- Protects an obstacle radar on the nose of a drone. The radar looks out through it.
- Datum: the centre of the outer face round the radar's pocket. That face is 152 × 98 mm and leans back 25° from upright, so it looks up a little.
- Pocket: 136 × 76 mm, 22 mm deep.
- Radar: 90 × 70 × 18 mm, standing on the pocket floor. Its ears are 3 mm thick with 4.5 mm holes at ±55 mm, in line with pilot holes in the floor: 3.3 mm, 14 mm deep, for 4.2 mm tapping screws with 8 mm heads.
- The radar has no other fixing: whatever holds the lid must hold it too.
- Rain driven at 75 km/h, gravel, -20 to +50 °C.
- Nothing metallic may lie in front of the radar's body.
- 24 a year.

Radar waves must pass, so the lid is plastic: PA12, sintered, smoothed and painted. The paint has to be free of metal pigment.

The plate is 166 × 102 mm, larger than the face it lies on, so the joint is covered all round. It is 6 mm thick against gravel and has a 3 mm chamfer. What that thickness costs in radar range has to be measured.

A rim 3 mm deep, 135.4 × 75.4 mm, enters the pocket with 0.3 mm of play. It centres the lid and makes a longer way for water. Alone it would not keep the rain out: the face leans back, so water from the nose above would run into a bare joint and down into the pocket, which has no drain, and the screw holes lead there too. So the lid is set in neutral-cure silicone: a closed 3 mm bead on the face round the pocket, where the land is at least 8 mm wide, and a dab under each screw head. The screws are tightened while the bead is wet, so that it doesn't hold the pillars off the ears. To get at the radar, the bead is cut with a thin blade; the lid then goes back on a fresh one.

Two pillars of 13 mm reach 19 mm down and stand on the radar's ears: 19 + 3 fills the 22 mm of depth. One pair of long screws then clamps lid and radar together. The heads sink 6 mm into the plate. The pillars pass the radar's body with 55 - 6.5 - 45 = 3.5 mm to spare.

The part in build123d (millimetres):

```python
"""Radar lid. It is set in a bead of silicone round the pocket, with a dab under each screw head."""

from build123d import *

EAR_T = 3
ABOVE = (Align.CENTER, Align.CENTER, Align.MIN)


def boss(places, d, height):
    with Locations(*places):
        Cylinder(d / 2, height, align=ABOVE)


def level(points, z):
    return [Pos(Vector(p).X, Vector(p).Y, z) for p in points]


RADAR_SCREWS = [(-55, 0), (55, 0)]
RADAR_DEPTH = 22

with BuildPart() as lid:
    with BuildSketch():
        RectangleRounded(166, 102, 8)
    extrude(amount=6)
    chamfer(lid.faces().sort_by(Axis.Z)[-1].edges(), 3)
    with BuildSketch():
        Rectangle(135.4, 75.4)
        Rectangle(131, 71, mode=Mode.SUBTRACT)
    extrude(amount=-3)
    boss(level(RADAR_SCREWS, EAR_T - RADAR_DEPTH), 13, RADAR_DEPTH - EAR_T)      # the radar's screws hold the lid too
    with Locations(*level(RADAR_SCREWS, 6)):
        CounterBoreHole(2.25, 4.25, 6)

result = lid.part
```
